Background: two folding propeller blades sit on a milled hub, and each pivots on a bolt. A bolt held only from below would bend under the blade's pull, so a strap holds the upper ends.

From the rotor's axis, along the hub:
- Two M4 screws at ±13 mm pass down through strap and hub.
- Two M5 pivot bolts at ±31 mm have their heads on the strap. Under it, each bolt clamps a 7.9 mm spacer sleeve.
- The hub's middle block and both sleeves end at one level, and the strap rests on all three.
- An 18 mm thrust washer round each sleeve needs cover over its whole face.
- Each blade pulls outward with about 1.8 kN at full speed. Hub and strap share that about equally.
- It spins in spray mist at up to 4,000 rpm.
- Quantity: 1,200 a year.

All supports lie at one level, so the strap is a flat plate. It is laser-cut from 3 mm 7075-T6 sheet, with its holes in the same cut, and needs no bending. After cutting it is deburred and black anodised, because bare 7075-T6 pits in spray mist, and cracks can start from the pits.

The outline is 82 × 20 mm with round ends. That covers the 18 mm washers with 1 mm to spare all round, and leaves 7.4 mm of metal beyond each pivot hole.

The pivot holes are 5.1 mm, close to the M5 bolts, because they locate the upper ends of the pivots. The M4 holes are 4.5 mm, so the screws don't fight the pivots for position. There is also an 8 mm hole in the middle.

That middle hole is the weakest section, (20 − 8) × 3 = 36 mm². With 0.9 kN it sees 25 MPa, a small part of what 7075-T6 bears.

The part in build123d (millimetres):

```python
"""Hub strap."""

from build123d import *

LOW = (Align.CENTER, Align.CENTER, Align.MIN)
CLEAR = {3: 3.4, 4: 4.5, 5: 5.5, 6: 6.6}
HUB_LENGTH = 82
HUB_WIDTH = 20
STRAP_THICK = 3
HUB_SCREW = 13
BLADE_PIVOT = 31
BOLT_BORE = 5.1


def rod(at, way, d, length, mode=Mode.ADD):
    with Locations(Plane(at, z_dir=way)):
        Cylinder(d / 2, length, align=LOW, mode=mode)


def hole(at, way, d, length):
    rod(at, way, d, length, Mode.SUBTRACT)


STRAP_HOLES = [(0, 0, 8)] + [(side * x, 0, d) for x, d in ((HUB_SCREW, CLEAR[4]), (BLADE_PIVOT, BOLT_BORE)) for side in (1, -1)]

with BuildPart() as strap:
    with BuildSketch():
        SlotOverall(HUB_LENGTH, HUB_WIDTH)
    extrude(amount=STRAP_THICK)
    for x, y, d in STRAP_HOLES:
        hole((x, y, 0), (0, 0, 1), d, STRAP_THICK)

result = strap.part
```
